A factory delivery robot stands at its front on two swivel castors, and this part stiffens the steel floor above them. Measure from the floor's top face on the robot's centre line, at the part's own mid-plane: the floor is 4 mm thick, and its side flanges stand 32 mm high with their inner faces at x = ±204 and an inside bend radius of 4 mm. Two steel side plates, 4 mm thick and 34 high, run fore and aft, centred on x = ±88; where this part crosses them, each has a notch 4.2 mm wide and 17.1 high, open at the bottom. The castors' axes lie at x = ±152, 8 mm ahead, and each can push up with 1,000 N, up to 16 mm off its axis. We need 600 a year.

The castors push the floor up outside the side plates, so the part works as a beam on edge across the full width. I cut it from 4 mm S235, the same steel as its neighbours, and weld it to floor and side plates.

It is 34 mm high, level with the side plates. Two slots from the top, 4.2 mm wide and 17 deep at x = ±88, take the side plates, which come down from above with their notches over this part, so the joint locates itself for welding. The length of 407.6 mm leaves 0.2 mm at each flange, and the lower corners are cut off by 5 mm to clear the bends.

The slots are the weakest place. There 1,000 N × 80 mm makes 80 N m. Counting the 17 mm left below the slot with a 40 mm strip of floor, and nothing for the weld across it, the stress is about 179 MPa, against a yield of 235.

The model, in CadQuery:

```python
"""Cross member, drawn lying flat: x runs across the robot, y up from the floor's top face, z forward from the part's rear face, 2 mm behind its mid-plane."""

import cadquery as cq

PAN_T = 4
PAN_W = 416
WHEEL_BAY = (90, -94)  # x of the side plates' outer faces; the second value is not used here
MEMBER_T = 4
MEMBER_H = 34
LAP_PLAY = 0.2
BEND_RELIEF = 5
SIDES = (-1, 1)

MEMBER_X = WHEEL_BAY[0] - MEMBER_T

end = PAN_W / 2 - PAN_T - LAP_PLAY

slots = (
    cq.Workplane("XY")
    .pushPoints([(s * (MEMBER_X + MEMBER_T / 2), MEMBER_H) for s in SIDES])
    .rect(MEMBER_T + LAP_PLAY, MEMBER_H)
    .extrude(MEMBER_T)
)

result = (
    cq.Workplane("XY")
    .box(2 * end, MEMBER_H, MEMBER_T, centered=(True, False, False))
    .edges("|Z and <Y")
    .chamfer(BEND_RELIEF)
    .cut(slots)
)
```
